This is the fixed foot of a floor-mounted industrial robot, 400 a year. Heights are from the floor and positions from the vertical turning axis. Eight M24 anchors hold it, on a 1,020 mm circle in pairs 7° either side of the diagonals. On top, at 170 mm, sits the output of a reducer: a 350 mm spigot and 24 M16 threads on circles of 250 and 310 mm, screwed from below. Its oil must be kept in underneath and be drainable. It brings 25 kN m of tilting and 13 kN m of turning. A cable guard of 413 mm inner radius stands at 78 mm height, and two connector boxes at x = 518, y = ±130, also at 78. Inside the guard's circle, with angles counted from x, a conduit clamp sits 288 mm out at -55°, height 88, on two M6 screws 70 mm apart, and an M8 post for zeroing the turning axis stands 404 mm out at 28.5°, height 108. A 40 mm stop bar lies along x at y = 480, height 236. Its ends are held beyond x = ±306 and take 64 kN lengthwise in an emergency.

Tilting rules the shape: 25 kN m lifts the worst anchor with about 12 kN, which M24 holds easily, so the task is to carry the moment from hub to feet without flexing. I choose ductile iron, sand-cast over one core. The hub has a 31 mm wall under the reducer, spot-faced to 28 mm under the screw heads. A ring carries it down, and twelve ribs 20 mm thick tie that ring to the outer skirt. Ring and ribs end 3 mm above the floor, so the frame bears only on its milled outer faces.

The hub's middle is a closed sump with a drilled drain to the outside. The stop bar lies in two cast cheeks. One cheek alone would see about 300 MPa at its foot from 64 kN at that height, so a web up to 196 mm joins them and shares the push. Guard seat, box pads and reducer pilot are milled.

The part in build123d (millimetres):

```python
"""Base frame."""

import math
from functools import cache
from typing import NamedTuple
from build123d import *

STOCK = 3  # on machined faces of castings
LEAD_IN = 0.5
EDGE_BREAK, BREAK_RUN_OUT, MOUTH_BREAK = 0.5, 8, 0.3  # round machined faces, and round sunk seats
FINE_PITCH = 1.5  # of plugs, ports and sockets
PITCH = {3: 0.5, 4: 0.7, 5: 0.8, 6: 1, 8: 1.25, 10: 1.5, 12: 1.75, 16: 2, 20: 2.5, 24: 3}
CLEARANCE = {3: 3.4, 4: 4.5, 5: 5.5, 6: 6.6, 8: 9, 10: 11, 12: 13.5, 16: 17.5, 24: 26}
HEAD = {3: 5.5, 4: 7, 5: 8.5, 6: 10, 8: 13, 10: 16, 12: 18, 16: 24}  # ISO 4762
LUG_DRAFT = 1.5


class Reducer(NamedTuple):
    """Lengths run from the output face toward the input. Carrier screws stand in three groups, between the cranks: rings of (circle, count, step)."""

    outside: float
    spigot: float
    carrier: float
    flange_from: float
    flange_to: float
    length: float
    case_screw: int
    case_circle: float
    case_count: int
    carrier_screw: int
    carrier_rings: tuple
    sun: float
    case_sunk: float = 0


BASE_REDUCER = Reducer(470, 410, 350, 60, 96, 200, 16, 441, 24, 16, ((310, 6, 13), (250, 2, 18)), 44)  # A1
PILOT_DEPTH = 4
A1_FACE, HUB_WALL, SUMP_FLOOR = 170, 28, 146
TRAY = 80
GUARD_FOOT = 78
RIM_TOP = 110
GUARD_RADIUS = 413
GUARD_FROM = 32
GUARD_TO = 179.8
GUARD_SCREW_HEIGHT = 96
GUARD_SCREWS = (-68, 30, 68)
BASE_OUTSIDE = [(0, -STOCK), (470, -STOCK), (468, 34, 12), (424, 81), (417, 81), (416, RIM_TOP), (397, RIM_TOP, 3), (395, TRAY, 8),
                (226, TRAY, 20), (205, A1_FACE + 7), (62, A1_FACE + 7), (60, SUMP_FLOOR, 3), (0, SUMP_FLOOR)]
BASE_RIBS, BASE_RIB, RIB_FOOT, RIB_FILLET, DRAIN, DRAIN_CIRCLE = 12, 20, 3, 10, 8, 660
BASE_INSIDE = [(0, -40), (456, -40), (455, -STOCK), (445, RIB_FOOT), (192, RIB_FOOT, 4), (188, A1_FACE - HUB_WALL - STOCK, 14),
               (78, A1_FACE - HUB_WALL - STOCK, 4), (72, SUMP_FLOOR - 14, 4), (0, SUMP_FLOOR - 14)]
BASE_POCKET = [(212, -20), (443, -20), (442, 32, 14), (408, 64, 14), (214, 64, 14)]
BASE_HOLDER = (288, -55)  # radius, angle
OIL_DRAIN, OIL_DRAIN_RIB = (217, 180, SUMP_FLOOR + 7), 50  # radius, angle, height
A1_GAUGE = (404, 28.5)
ANCHOR_CIRCLE, ANCHOR_SPREAD, FOOT_TOP, FOOT_SIZE = 1020, 7, 38, (150, 240)
SHELF_AT, SHELF_SIZE, SHELF_WALL_RADIUS = 500, (220, 448), 464
BOX_AT = (518, 130)
BOX_SCREWS = (70, 100)
STOP_RADIUS, STOP_LEVEL, STOP_TRAVEL, STOP_BAR, STOP_BAR_FLATS = 480, 236, 95, 40, 28
SLIDER = (90, 70, 82)
STOP_RING, STOP_WASHER, CRUSH_TUBE = (68, 16), (72, 10), (60, 2, 130)
STOP_CHEEK, STOP_CHEEK_TOP, STOP_WEB, STOP_WEB_TOP, STOP_SOLE = (40, 76), 266, 12, 196, (150, 30)
HOLDER_SCREWS = 70
HOLDER_PAD = 92
PLUG = (16, 12)
X, Y, Z = Vector(1, 0, 0), Vector(0, 1, 0), Vector(0, 0, 1)


def polar(radius, angle):
    return radius * math.cos(math.radians(angle)), radius * math.sin(math.radians(angle))


def facing(way, x=0, y=0, z=0):
    """A plane at a point that looks one way."""
    return Plane((x, y, z), Y if abs(way.X) > 0.5 else X - way * way.X, way)


def ring(circle, count, start=0):
    return [polar(circle / 2, start + k * 360 / count) for k in range(count)]


def corners(width, height):
    return [(u * width / 2, v * height / 2) for u in (-1, 1) for v in (-1, 1)]


def pair(apart):
    return [(-apart / 2, 0), (apart / 2, 0)]


def carrier_spots(unit):
    return [polar(circle / 2, group + (k - (count - 1) / 2) * step) for group in (0, 120, 240) for circle, count, step in unit.carrier_rings for k in range(count)]


def turned(profile, at=Plane.XY, mode=Mode.ADD):
    """Revolves corners (r, z) or (r, z, fillet) about the plane's normal."""
    with BuildSketch(Plane(at.origin, at.x_dir, -at.y_dir)) as half:
        Polygon(*[p[:2] for p in profile], align=None)
        for r, z, radius in (p for p in profile if len(p) == 3):
            fillet(half.vertices().sort_by_distance((r, z, 0))[0], radius)
    revolve(half.sketch, Axis(at.origin, at.z_dir), mode=mode)


def boss(at, d, height, draft=3, stock=STOCK, mode=Mode.ADD):
    """A cast boss under a machined face."""
    turned([(0, stock), (d / 2, stock), (d / 2 + height * math.tan(math.radians(draft)), -height), (0, -height)], at, mode)


class Bore(NamedTuple):
    """A round face or seat, milled down to its plane. core: the opening that is there before; island: a spigot that stays."""

    name: str
    at: Plane
    d: float
    height: float
    core: float = 0
    fit: bool = False
    island: float = 0

    def cut(self):
        r, inner, top = self.d / 2, self.island / 2, self.height
        mouth = [(r, top - LEAD_IN), (r + 2 * LEAD_IN, top + LEAD_IN), (inner, top + LEAD_IN)] if self.fit else [(r, top), (inner, top)]
        turned([(inner, 0), (r, 0), *mouth], self.at, Mode.SUBTRACT)


class Slot(NamedTuple):
    """A round-ended pocket along its plane's x, milled down to that plane."""

    name: str
    at: Plane
    centres: float
    d: float
    height: float

    def cut(self):
        with BuildSketch(self.at) as outline:
            SlotCenterToCenter(self.centres, self.d)
        extrude(outline.sketch, self.height, mode=Mode.SUBTRACT)


class Rim(NamedTuple):
    """The broken edge round the machined faces in a plane. Where a face runs into a wall (not whole), the break stops short of it."""

    name: str
    at: Plane
    whole: bool = True
    size: float = EDGE_BREAK

    def outlines(self, piece):
        """For each face, its outer edges, each with the side (1: right) on which the air lies."""
        faces = piece.faces().filter_by(self.at).filter_by(lambda face: self.at.contains(face.center(), 0.01)).sort_by(SortBy.AREA)
        for face in faces.filter_by(lambda face: face.area > faces[-1].area / 2):
            edges = face.outer_wire().order_edges()
            points = [edge @ (k / 4) for edge in edges for k in range(4)]
            side = math.copysign(1, sum(a.cross(b).dot(self.at.z_dir) for a, b in zip(points, points[1:] + points[:1])))
            longest = edges.sort_by(SortBy.LENGTH)[-1]
            yield edges if self.whole else [longest.trim(BREAK_RUN_OUT / longest.length, 1 - BREAK_RUN_OUT / longest.length)], side

    def cut(self, piece):
        bevels = []
        for edges, side in self.outlines(piece):
            for edge in edges:
                out, up = (edge % 0).cross(self.at.z_dir) * side * self.size, self.at.z_dir * self.size
                corner = Wire.make_polygon([edge @ 0 + out * u + up * v for u, v in ((-2, 1), (1, 1), (1, -2))])
                bevels.append(Solid.sweep(Face(corner), edge, is_frenet=False))
        add(bevels, mode=Mode.SUBTRACT)


class Mouth(NamedTuple):
    """The broken edges where round, sunk seats come out on the cast skin. Those that run out thin are rounded."""

    name: str
    at: Plane
    spots: list
    d: float
    rounded: bool

    def edges(self, piece):
        def on_wall(point):
            x, y, z = self.at.to_local_coords(point)
            return 0.01 < z < 3 * self.d and any(abs(math.dist((x, y), spot) - self.d / 2) < 0.01 for spot in self.spots)

        return piece.edges().filter_by(GeomType.LINE, reverse=True).filter_by(lambda edge: on_wall(edge @ 0.3) and on_wall(edge @ 0.6))

    def cut(self, piece):
        if self.rounded:
            fillet(self.edges(piece), EDGE_BREAK)
        else:
            chamfer(self.edges(piece), MOUTH_BREAK)


def mouths(cuts, *names, rounded=False):
    return [Mouth(cut.name, cut.at, *((cut.spots, cut.seat[0]) if isinstance(cut, Holes) else (CENTRE, cut.d)), rounded) for cut in map(cuts.get, names)]


def rims(cuts, *names, whole=True):
    return [Rim(name, cuts[name].at, whole) for name in names]


class Holes(NamedTuple):
    """Holes into a plane: "drill", "tap" or "ream". seat: (diameter, height) of a counterbore or spot face above the plane."""

    name: str
    at: Plane
    spots: list
    d: float
    depth: float
    kind: str = "drill"
    through: bool = False
    seat: tuple = ()
    fine: bool = False

    @property
    def pitch(self):
        return FINE_PITCH if self.fine else PITCH[self.d]

    @property
    def drill(self):
        return {"drill": self.d, "ream": self.d - 0.3}.get(self.kind) or self.d - self.pitch

    @property
    def drill_depth(self):
        return self.depth + (0 if self.through else 3 * self.pitch if self.kind == "tap" else 1.5 * (self.kind == "ream"))

    def cut(self):
        r, core, top = self.d / 2, self.drill / 2, self.seat or (self.d, 0.5)
        point = 0 if self.through else core * math.tan(math.radians(20))
        profile = [(0, top[1]), (top[0] / 2, top[1]), (top[0] / 2, 0), (r, 0), (r, -self.depth)]
        profile += [] if self.drill_depth == self.depth else [(core, -self.depth), (core, -self.drill_depth)]
        with BuildPart() as tool:
            turned([*dict.fromkeys(profile), (0, -self.drill_depth - point)])
        add([place * tool.part.solid() for place in self.places()], mode=Mode.SUBTRACT)

    def places(self, frame=Location(), above=0):
        return [frame * self.at.location * Pos(u, v, above) for u, v in self.spots]

    def threads(self):
        ends = zip(self.places(), self.places(above=-self.depth)) if self.kind == "tap" else ()
        return [{"male": False, "d": self.d, "pitch": self.pitch, "from": a.position, "to": b.position} for a, b in ends]


CENTRE = [(0, 0)]


def tapped(name, at, spots, d, depth, **more):
    return Holes(name, at, spots, d, depth, "tap", **more)


def clear(name, at, spots, screw, depth, sunk=0):
    """Clearance holes from the plane that the heads bear on."""
    return Holes(name, at, spots, CLEARANCE[screw], depth, through=True, seat=(HEAD[screw] + (2 if screw > 8 else 1), sunk) if sunk else ())


def named(*cuts):
    return {cut.name: cut for cut in cuts}


def machine(cuts):
    for cut in cuts.values():
        cut.cut()


def holder_seat(name, at):
    return tapped(name, at, pair(HOLDER_SCREWS), 6, 14)


ANCHORS = [polar(ANCHOR_CIRCLE / 2, corner + side * ANCHOR_SPREAD) for corner in (45, 135, 225, 315) for side in (-1, 1)]
GUARD_MIDDLE = (GUARD_FROM + GUARD_TO) / 2
GUARD_SCREW_ANGLES = [side * GUARD_MIDDLE + angle for side in (1, -1) for angle in GUARD_SCREWS]
BOXES = [Pos(BOX_AT[0], side * BOX_AT[1], GUARD_FOOT) for side in (-1, 1)]
STOP_SPAN = STOP_TRAVEL + SLIDER[0] / 2 + STOP_RING[1] + 2 * STOP_WASHER[1] + CRUSH_TUBE[2]
STOP_SCREWS = pair(2 * STOP_SPAN + STOP_CHEEK[0])
STOP_SEAT = facing(Z, 0, STOP_RADIUS, STOP_LEVEL - STOP_BAR_FLATS / 2)


def round_a1(radius, angle, z, way=Z):
    """A level plane whose x points away from A1."""
    return Plane((*polar(radius, angle), z), (*polar(1, angle), 0), way)


def radial(radius, angle, z):
    return Plane((*polar(radius, angle), z), Z, (*polar(1, angle), 0))


BASE_CUTS = named(
    Holes("drains", facing(Z, z=TRAY), ring(DRAIN_CIRCLE, BASE_RIBS), DRAIN, 17, through=True),
    Bore("floor face", facing(-Z), 1330, STOCK + 1, core=880),
    clear("carrier screws", facing(-Z, z=A1_FACE - HUB_WALL), carrier_spots(BASE_REDUCER), 16, HUB_WALL + 8, sunk=STOCK + 1),
    Bore("hub face", facing(Z, z=A1_FACE + PILOT_DEPTH), BASE_REDUCER.spigot + 10, STOCK + 1, core=110),
    Bore("carrier pilot", facing(Z, z=A1_FACE), BASE_REDUCER.carrier, PILOT_DEPTH, core=110, fit=True),
    Bore("guard seat", facing(Z, z=GUARD_FOOT), 2 * GUARD_RADIUS + 44, RIM_TOP - GUARD_FOOT + 1, island=2 * GUARD_RADIUS),
    Holes("anchors", facing(Z, z=FOOT_TOP), ANCHORS, CLEARANCE[24], FOOT_TOP, through=True, seat=(50, 5)),
    tapped("earth", round_a1(ANCHOR_CIRCLE / 2, 45, FOOT_TOP), CENTRE, 8, 16, seat=(28, 5)),
    *[tapped(f"box {k}", Plane(box), corners(*BOX_SCREWS), 6, 14, seat=(30, STOCK + 1)) for k, box in enumerate(BOXES)],
    *[cut for k, side in enumerate((-1, 1)) for cut in (
        Slot(f"cheek face {k}", Plane((side * (STOP_SPAN - 13), STOP_RADIUS, STOP_WEB_TOP + 2), Y, Z), STOP_CHEEK[1] + 8, 26, STOP_CHEEK_TOP - STOP_WEB_TOP),
        Slot(f"bar seat {k}", Plane(STOP_SEAT.location * Pos(*STOP_SCREWS[k])), STOP_CHEEK[0] + 8, STOP_BAR + 0.2, STOP_CHEEK_TOP + 1 - STOP_SEAT.origin.Z))],
    tapped("stop screws", STOP_SEAT, STOP_SCREWS, 12, 26),
    tapped("notch post", round_a1(*A1_GAUGE, RIM_TOP - 2), CENTRE, 8, 16, seat=(24, 3)),
    Holes("oil way", radial(*OIL_DRAIN), CENTRE, 12, OIL_DRAIN[0] - 58, through=True),
    tapped("oil drain", radial(*OIL_DRAIN), CENTRE, PLUG[0], PLUG[1] + 2, fine=True),
    holder_seat("holder", round_a1(*BASE_HOLDER, TRAY + 8)),
    *[tapped(f"guard {k}", radial(GUARD_RADIUS, angle, GUARD_SCREW_HEIGHT), CENTRE, 6, 18, through=True) for k, angle in enumerate(GUARD_SCREW_ANGLES)],
)
BASE_RIMS = [*rims(BASE_CUTS, "floor face", "hub face"), Rim("cheeks", facing(Z, z=STOP_CHEEK_TOP)), *mouths(BASE_CUTS, "anchors", "earth")]


def stop_stand():
    """The two cheeks of the end stop, and the web that braces them."""
    with BuildPart() as stand:
        with BuildSketch(Plane.XY.offset(STOP_CHEEK_TOP + STOCK)) as plan:
            Rectangle(2 * STOP_SPAN, STOP_WEB)
            with Locations(*STOP_SCREWS):
                RectangleRounded(STOP_CHEEK[0] + 2 * STOCK, STOP_CHEEK[1], 6)
            fillet(plan.vertices().filter_by_position(Axis.Y, -STOP_WEB, STOP_WEB), 25)
        extrude(amount=-STOP_CHEEK_TOP - STOCK, taper=-1.1)
        with BuildSketch(Plane.XY.offset(STOP_WEB_TOP + STOCK)):
            Rectangle(2 * (STOP_SPAN - STOCK), 2 * STOP_CHEEK[1])
        extrude(amount=STOP_CHEEK_TOP - STOP_WEB_TOP, taper=-1.1, mode=Mode.SUBTRACT)
    return stand.part


@cache
def base_skin():
    with BuildPart() as skin:
        turned(BASE_OUTSIDE)
        with BuildSketch(Plane.XY.offset(-STOCK)):
            with PolarLocations(ANCHOR_CIRCLE / 2 - 30, 4, 45):
                RectangleRounded(*FOOT_SIZE, 45)
        extrude(amount=FOOT_TOP + 2 * STOCK, taper=4)
        # Shelf for the two boxes, and sole and stand of the end stop
        with BuildSketch(facing(Z, SHELF_AT, 0, -STOCK)):
            RectangleRounded(*SHELF_SIZE, 30)
        extrude(amount=GUARD_FOOT, taper=3)
        floor = facing(Z, 0, STOP_RADIUS, -STOCK)
        with BuildSketch(floor), Locations((0, 30)):
            RectangleRounded(2 * (STOP_SPAN + STOP_CHEEK[0]), STOP_SOLE[0], 12, align=(Align.CENTER, Align.MAX))
        extrude(amount=STOP_SOLE[1] + STOCK, taper=4)
        add(floor * stop_stand())
        for place in BASE_CUTS["box 0"].places() + BASE_CUTS["box 1"].places():
            boss(Plane(place), 26, 6)
        boss(BASE_CUTS["holder"].at, HOLDER_PAD, 12, stock=0)
        with BuildSketch(round_a1(OIL_DRAIN[0] - OIL_DRAIN_RIB / 2 + 2, OIL_DRAIN[1], TRAY - 4)):
            RectangleRounded(OIL_DRAIN_RIB, OIL_DRAIN_RIB, 8)
        extrude(amount=A1_FACE - TRAY + 4, taper=1.5)
    return skin.part


def base_pocket():
    """The room between two ribs."""
    with BuildPart() as pocket:
        turned(BASE_POCKET, Plane.XY.rotated((0, 0, 180)))
        for side in (-1, 1):
            flank = Plane(Rot(Z=side * 180 / BASE_RIBS) * Pos(Y=-side * BASE_RIB / 2) * Rot(X=side * (90 + LUG_DRAFT)))
            split(bisect_by=flank)
        flanks = pocket.faces().sort_by(Axis.Y)
        fillet((flanks[0].edges() + flanks[-1].edges()).filter_by_position(Axis.Z, 0, TRAY), RIB_FILLET)
    return pocket.part


@cache
def base_room():
    with BuildPart() as room:
        turned(BASE_INSIDE)
        pocket = base_pocket()
        with PolarLocations(0, BASE_RIBS):
            add(pocket)
        # Pockets under the shelf; the ring wall runs on between them and the ribs.
        with BuildSketch(Plane.XY.offset(-40)) as pockets:
            with Locations((SHELF_AT - 20, 0)), GridLocations(0, SHELF_SIZE[1] / 2 - 2, 1, 2):
                Rectangle(SHELF_SIZE[0] + 14, SHELF_SIZE[1] / 2 - 22)
            Circle(SHELF_WALL_RADIUS, mode=Mode.SUBTRACT)
            fillet(pockets.vertices(), 20)
        extrude(amount=GUARD_FOOT + 15, taper=3)
    return room.part


broken = BASE_RIMS
skin = base_skin()
room = base_room()
cuts = BASE_CUTS
broken = broken

with BuildPart() as piece:
    add(skin)
    add(room, mode=Mode.SUBTRACT)
    machine(cuts)
    for rim in broken:
        rim.cut(piece.part)

result = piece.part
```
